- Drives a toy's rear axle from a pinion outside the body, and is also the axle's bearing on that side.
- Datum: the body's side face, outward positive.
- Body: a 5.0 mm bore, 3.5 mm deep, in ABS. Keep 0.2 mm of end float.
- Axle: a steel hexagon, 2.5 mm across flats, running right through.
- Pinion: 12 teeth, module 0.9, 20°, shift +0.25, centres 13.5 mm away, teeth from 0.6 to 8.4 mm. The axle turns at two thirds of its speed.
- Wheel: its hub, up to 7.4 mm across, ends at 4.0 mm and bears on this part; its rim begins at 9.0 mm.
- The gears on the two sides must agree in tooth position however a child fits them.
- 4 mN m at up to 99 rpm, 22 mN m when a wheel is held on battery; up to 0.5 N of weight, no grease. 200,000 a year.

Two thirds of the speed gives 18 teeth. That is a multiple of six, so every position on the hexagon puts the teeth in the same place. A shift of −0.25 keeps the 13.5 mm centres.

Acetal suits both jobs: it slides dry on ABS, and the tooth force is at most 22 / 8.1 = 2.7 N. The journal is 4.8 mm in diameter for the 5.0 mm bore. The hub's shoulder stands 0.4 mm proud of the teeth, so only the shoulder can rub on the body.

The wheel's hub has to reach in to 4.0 mm, inside the ring of teeth. The gear is therefore a 1.6 mm web with a hollow rim, cored to 10.6 mm, which clears the hub by 1.6 mm all round and keeps the rim near 1.4 mm thick under the teeth. Three pin gates on the rim's outer face stay off the teeth.

The part in build123d (millimetres):

```python
"""Axle gear. z = 0 is the hub's shoulder, 0.2 mm (the end float) outside the body's side face; z points outward."""

from math import acos, cos, degrees, pi, radians, sin, tan
from build123d import *

DRAFT, FINE_DRAFT = 1, 0.6
SLIP = 0.1
RUN = 0.2
LEAD = 0.3
WHEEL_Y = 25
WEB = 1.6
HEX = 2.5
BEARING_D, BEARING_L, FLOAT = 5, 3.5, 0.2  # plain bearings and their end float
INNER_HUB_L = 5
BODY_Y = 16


def toward(point, distance, angle):
    return point[0] + distance * cos(radians(angle)), point[1] + distance * sin(radians(angle))


SIDE_MODULE = 0.9
AXLE_GEAR = 18
SIDE_SHIFT = 0.25
SIDE_FACE = 7.8
STUB = 0.9


def gear_outline(module, teeth, shift, addendum=STUB):
    """Involute teeth of 20 degrees, with a tooth on +x."""
    pressure, pitch_r = radians(20), module * teeth / 2
    base_r, root_r, tip_r = pitch_r * cos(pressure), pitch_r + module * (shift - 1.25), pitch_r + module * (shift + addendum)
    thickness = module * (pi / 2 + 2 * shift * tan(pressure) - 0.09)

    def half(r):
        roll = acos(min(base_r / r, 1))
        return degrees(thickness / (2 * pitch_r) + tan(pressure) - pressure - tan(roll) + roll)

    start_r = max(base_r, root_r + 0.1 * module)
    radii = (start_r, (start_r + tip_r) / 2, tip_r)
    with BuildSketch() as outline:
        with BuildLine():
            for k in range(teeth):
                at, after = k * 360 / teeth, (k + 1) * 360 / teeth
                rising, falling = ([toward((0, 0), r, at + side * half(r)) for r in radii] for side in (-1, 1))
                Line(toward((0, 0), root_r, at - half(start_r)), rising[0])
                ThreePointArc(*rising)
                Line(rising[2], falling[2])
                ThreePointArc(*falling)
                Polyline(falling[0], toward((0, 0), root_r, at + half(start_r)), toward((0, 0), root_r, after - half(start_r)))
        make_face()
    return outline.sketch


def hexagon(flats):
    with BuildSketch() as outline:
        RegularPolygon(flats / 2, 6, major_radius=False)
    return outline.sketch


def hexagon_bore(length):
    """A hole that slips over the hexagon, from z = 0 upward, led in from below."""
    section = hexagon(HEX + SLIP)
    with BuildPart() as bore:
        extrude(section, amount=length)
        Cone(HEX / 2 + 0.5, HEX / 2 - 0.1, 0.6, align=(Align.CENTER, Align.CENTER, Align.MIN))
    return bore.part


def journal_hub(d, length, hexagon_end):
    """A hub from its shoulder at z = 0 outward, with the journal that runs in the body's bore."""
    bore = hexagon_bore(hexagon_end + BEARING_L)
    with BuildPart() as hub:
        with BuildSketch():
            Circle((BEARING_D - RUN) / 2)
        extrude(amount=-BEARING_L, taper=FINE_DRAFT)
        chamfer(hub.edges().group_by(Axis.Z)[0], LEAD)
        with BuildSketch():
            Circle(d / 2)
        extrude(amount=length, taper=FINE_DRAFT)
        with Locations((0, 0, -BEARING_L)):
            add(bore, mode=Mode.SUBTRACT)
    return hub.part


HUB_L = WHEEL_Y - INNER_HUB_L - BODY_Y - FLOAT
TEETH_Z = 0.4
GEAR_ROOM_R = 5.3

teeth, hub = gear_outline(SIDE_MODULE, AXLE_GEAR, -SIDE_SHIFT), journal_hub(6, HUB_L, HUB_L)
with BuildPart() as gear:
    with BuildSketch(Plane.XY.offset(TEETH_Z)):
        add(teeth)
        Circle(2.5, mode=Mode.SUBTRACT)
    extrude(amount=SIDE_FACE)
    with BuildSketch(Plane.XY.offset(TEETH_Z + WEB)):
        Circle(GEAR_ROOM_R)
    extrude(amount=SIDE_FACE, taper=-DRAFT, mode=Mode.SUBTRACT)
    add(hub)

result = gear.part
```
